A hub motor's fixed axle, 16 mm thick with two flats 13 mm apart, has to be clamped up against the flat underside of a steel wheel carrier, and this part does the clamping; a robot has two, so 600 are needed a year. Measured from the axle's centre, the carrier's face lies 6.5 mm above, is 26 mm wide along the axle, and has M5 threads 14.5 mm to either side; everything must stay within 34 mm below the centre to keep the ground clearance. The motor twists the axle with up to 8 N m, the tyre pushes up with 178 N at a place 35 mm to one side of the clamp, and water and grit splash on it.

The twist decides. The flats are only 9.3 mm wide, so 8 N m rocks the axle unless the clamp presses with 8,000 / 4.7 = 1,700 N. The tyre's 6.2 N m of tilt asks less, about 650 N over the cap's length. Two M5 screws give several times that.

The cap is a block of S235, 42 × 19.05 × 24 mm, milled from sawn bar in one set-up and zinc plated. Its groove is 16.2 mm wide and 12.5 deep, half a millimetre less than the flats' distance. So the screws always squeeze the axle, and the cap never bottoms on the carrier.

Under the groove 11.5 mm of steel remain. With 5 kN in each screw this bends at about 145 MPa, below the 225 at which S235 yields in bar over 16 mm thick. The cap reaches 18 mm below the axle's centre, which leaves room for the screw heads.

The model, in CadQuery:

```python
"""Axle cap. Its groove is shallower than the axle's flats, so that the screws squeeze them.
The origin is the middle of the top face, 6 above the axle's centre; Y runs along the axle."""

import cadquery as cq

AXLE_D = 16
AXLE_FLATS = 13
CARRIER_W = 26
CAP_SCREW_X = 14.5
CAP_W = 19.05
CAP_H = 24
CAP_GAP = 0.5

groove = cq.Workplane("XY").rect(AXLE_D + 0.2, CARRIER_W).extrude(-(AXLE_FLATS - CAP_GAP))

cap = (
    cq.Workplane("XY")
    .rect(2 * CAP_SCREW_X + 13, CAP_W)
    .extrude(-CAP_H)
    .cut(groove)
    .pushPoints([(-CAP_SCREW_X, 0), (CAP_SCREW_X, 0)])
    .hole(5.5)
)

result = cap
```
